A dark strip that covers the bare front of a robot's pillar, in the gap below its lowest tray.

- Pillar: aluminium, 200 mm wide with 14 mm corner radii, so its face is flat over 172 mm.
- Below, a moulded foot ends 352 mm above the floor.
- Above, the tray's support begins at 376 mm. It is screwed on after the strip.
- It gets splashed and wiped daily, and must hide scratches.
- No load.
- 500 a year.

With no load and a flat face behind it, this is a plain rectangle, laser cut from 3 mm ABS sheet that is dark right through: a scratch shows no other colour, and no paint is needed.

It is 168 mm wide, so it stays 2 mm inside the flat part of the pillar at each side and doesn't bridge the rounded corners, where water would get behind it. It is 22 mm high, from 353 to 375 mm, which leaves 1 mm to the foot and to the tray's support for the scatter of both. The corners have 3 mm radii. It is bonded on, because screws would need holes through the pillar and catch dirt.

CAD program (build123d, mm):

```python
"""Low facing. Covers the pillar's front under the lowest tray.

Drawn lying flat: x runs across the pillar, y is the height above the floor, and the bonded back is at z = 0.
"""

from build123d import *

PLAN = Plane.XY
PANEL = 3  # ABS sheet
TRAY_Z = range(400, 911, 170)
CARRIER_H = 24
FACING_HALF, PILLAR_FOOT_TOP = 84, 352


def outline(points, r=0, plane=PLAN):
    """A polygon with corners of radius r, or of the radius that a point gives as its third number."""
    with BuildSketch(plane) as sketch:
        with BuildLine():
            Polyline(*[p[:2] for p in points], close=True)
        make_face()
        for x, y, radius in [(*p, r)[:3] for p in points]:
            if radius:
                fillet(sketch.vertices().sort_by_distance((x, y, 0))[0], radius)
    return sketch.sketch


def oblong(x0, x1, y0, y1, r=0, plane=PLAN):
    return outline([(x0, y0), (x1, y0), (x1, y1), (x0, y1)], r, plane)


def block(x0, x1, y0, y1, z0, z1, r=0, plane=PLAN, mode=Mode.ADD):
    return extrude(oblong(x0, x1, y0, y1, r, plane.offset(z0)), z1 - z0, dir=plane.z_dir, mode=mode)


with BuildPart() as p:
    block(-FACING_HALF, FACING_HALF, PILLAR_FOOT_TOP + 1, TRAY_Z[0] - CARRIER_H - 1, 0, PANEL, 3)

result = p.part
```
